A plastic tub in the drone's body needs sealing against the flat plate above it. Its rim is 2 mm wide and stands 1.4 mm below the plate.

From the body's centre, y to the rear, the rim's outer edge runs through (±74, −114), (±150, −38), (±150, 38), (±46, 142) and (±46, 216), with 12 mm corner radii. The rim may sit up to 2 mm out of place. Keep clear of the plate's octagonal hatch, 176 mm across flats at the centre; of the arms' ends, 140 mm out on the diagonals; and of 8 mm posts at (±60, 224).

It keeps out rain, spray and rinse water. The tub is vented, so there is no pressure across the joint. The plate comes off for repairs. Make 200 a year.

With no pressure to hold and a rim that is a formed plastic edge, the joint wants something soft that forgives unevenness. Closed-cell EPDM foam does that and does not soak up water.

A free thickness of 2 mm pressed to 1.4 gives 30% squeeze. The band is 8 mm wide and centred on the 2 mm rim, so it reaches 3 mm past the rim on each side. That covers the 2 mm of misplacement with 1 mm to spare. Its outer edge still clears the arms' ends by about 4 mm.

It is one closed ring with no butt joint to leak, laser-cut from self-adhesive sheet, so no die is needed for 200 a year. The adhesive side goes on the plate, so the ring lifts away with the plate and the rim parts cleanly from it.

The model, in build123d:

```python
"""Bay seal."""

from functools import cache
from build123d import *

def both(half): return [*half, *[(-x, y) for x, y in half[::-1] if x]]


UP = (0, 0, 1)
FOAM_T = 2
FOAM_W = 8
BAY_PLAN = both([(74, -114), (150, -38), (150, 38), (46, 142), (46, 216)])
BAY_CORNER = 12
BAY_WALL = 2


def outline(corners, plane=Plane.XY, radius=0, inset=0):
    with BuildSketch(plane) as shape:
        Polygon(*corners, align=None)
        if radius:
            fillet(shape.vertices(), radius)
        if inset:
            offset(amount=-inset, kind=Kind.INTERSECTION)
    return shape.sketch


@cache
def make_bay_seal():
    with BuildPart() as seal:
        with BuildSketch():
            add(outline(BAY_PLAN, radius=BAY_CORNER, inset=(BAY_WALL - FOAM_W) / 2))
            add(outline(BAY_PLAN, radius=BAY_CORNER, inset=(BAY_WALL + FOAM_W) / 2), mode=Mode.SUBTRACT)
        extrude(amount=FOAM_T, dir=UP)
    return seal.part


result = make_bay_seal()
```
